A racing quadcopter carries both its cameras on a small plate that floats on four rubber balls, and this is that plate. In mm from the craft's centre, y aft: the balls' 6.5 necks sit at (±20, −98) and (±10, −62.5). A camera hanger below takes 2.2 screws at (±8, −102) and (±13, −78), and has 2 mm pegs at (±14.3, −70.6). Above, a 1.5 thick plate leans back 29°; its two tabs enter at x = ±17 to ±21, y = −75.3, and its brackets take 2.2 screws at (±22, −66.5). A 20 wide strap passes at y = −88.6 and −71.4. The battery is 34 wide; its bumper begins at y = −41 and may slide forward in a crash. Between the bumper and this plate rises the live main lead, two 3.5 cores side by side at x = 0, y = −48. Arm screws at (±15.8, −52.9) must be reached from above. A fall loads the plate and its 100 g camera with about 190 N in all. Build 2,000 yearly.

The plate must be light and stiff, with every interface a hole or a slot. Carbon-fibre epoxy laminate of 1.5 mm, routed from sheet, does that without a mould.

The balls button into 6.5 mm holes. Screws pass through 2.4 mm holes and the hanger's pegs through 2.2 mm ones.

The leaning plate's tabs need more than their thickness. At 29° a 1.5 mm tab measures 1.7 mm along the deck, and shifts by 0.8 mm through the deck's depth. The slots are therefore 2.9 mm long fore and aft, and 6.6 mm wide. The strap has two slots of 22.5 × 2.2 mm.

At the rear a notch 38 mm wide reaches forward to y = −55.5. It leaves 14.5 mm between the battery's bumper and the floating deck, and it uncovers the sockets of the two arm screws.

The main lead stands in that gap, though. Against a straight front edge, the battery need slide only 11 mm to crush the lead's 3.5 mm cores on the raw carbon, which conducts and can short the pack. The middle of the notch's front edge therefore has a relief 10 mm wide and 5 mm deep, to y = −60.5. The two cores, 7 mm wide together, have room there when the battery strikes. The plate's whole outline is rounded by 0.5 mm on both faces, so that no sharp edge meets the lead.

At least 2.1 mm of carbon stays between the relief and the holes of the rear balls. Behind the rear strap slot the plate is still 9.8 mm long at the relief, more than the 8.3 mm that is left at each of those holes.

CAD program (CadQuery, mm):

```python
"""Camera deck."""

import cadquery as cq

PLATE_T = 1.5
M2_HOLE = 2.2
SMALL_SCREW_HOLE = 2.4
DAMPERS = [(20, -98), (10, -62.5)]
DAMPER_HOLE = 6.5
PACK_NOTCH = (19, -55.5)  # keeps the camera deck's edge from the battery, and uncovers the front arms' inner screws
LEAD_RELIEF = (5, -60.5)  # room for the live main lead when the battery slides forward
EDGE_ROUND = 0.5  # on both faces, so that the carbon doesn't cut the lead
ACTION_SLOT, ACTION_SLOTS_Y = (22.5, 2.2), (-88.6, -71.4)  # for the action camera's 20 mm strap
HANGER_SCREWS, HANGER_PEG = [(8, -102), (13, -78)], (14.3, -70.6)
LEAN_FOOT_Y = -75.5
PLATE_SCREW = (22, 22.5)
TAB_SLOT_X = 18.5
TAB_SLOT = (6.6, 2.9)
BRACKET_SCREW_Y = -66.5


def both_sides(*points):
    return [(side * x, y) for x, y in points for side in (-1, 1)]


def plate(corners):
    """A plate through corners (x, y, radius)."""
    body = cq.Workplane("XY").polyline([c[:2] for c in corners]).close().extrude(PLATE_T)
    for x, y, radius in corners:
        corner = cq.selectors.NearestToPointSelector((x, y, PLATE_T / 2))
        body = body.edges("|Z").edges(corner).fillet(radius)
    return body


def about_y(half):
    """The corners of an outline whose +x half is given."""
    return half + [(-c[0], *c[1:]) for c in reversed(half) if c[0]]


front = [(7, -105.3, 10), (16, -109, 6), (22.5, -109, 5), (27.3, -102.5, 6), (27.3, -93.5, 3), (24, -89.5, 3), (24, -83, 6), (25, -78, 6)]
rear = [(25, -46, 3), (PACK_NOTCH[0], -39, 1.3), (*PACK_NOTCH, 1.5), (LEAD_RELIEF[0], PACK_NOTCH[1], 1.5), (*LEAD_RELIEF, 1.5)]
tab_slots = (
    cq.Workplane("XY")
    .pushPoints(both_sides((TAB_SLOT_X, LEAN_FOOT_Y + 0.2)))
    .rect(*TAB_SLOT)
    .extrude(PLATE_T)
    .edges("|Z")
    .fillet(1.1)
)

deck = plate(about_y(front + rear)).faces("|Z").edges().fillet(EDGE_ROUND)
deck = deck.pushPoints([(0, y) for y in ACTION_SLOTS_Y]).slot2D(*ACTION_SLOT).cutThruAll()
deck = deck.cut(tab_slots)
deck = deck.pushPoints(both_sides(*DAMPERS)).circle(DAMPER_HOLE / 2).cutThruAll()
deck = (
    deck.pushPoints(both_sides(*HANGER_SCREWS, (PLATE_SCREW[0], BRACKET_SCREW_Y)))
    .circle(SMALL_SCREW_HOLE / 2)
    .cutThruAll()
)
deck = deck.pushPoints(both_sides(HANGER_PEG)).circle(M2_HOLE / 2).cutThruAll()

result = deck
```
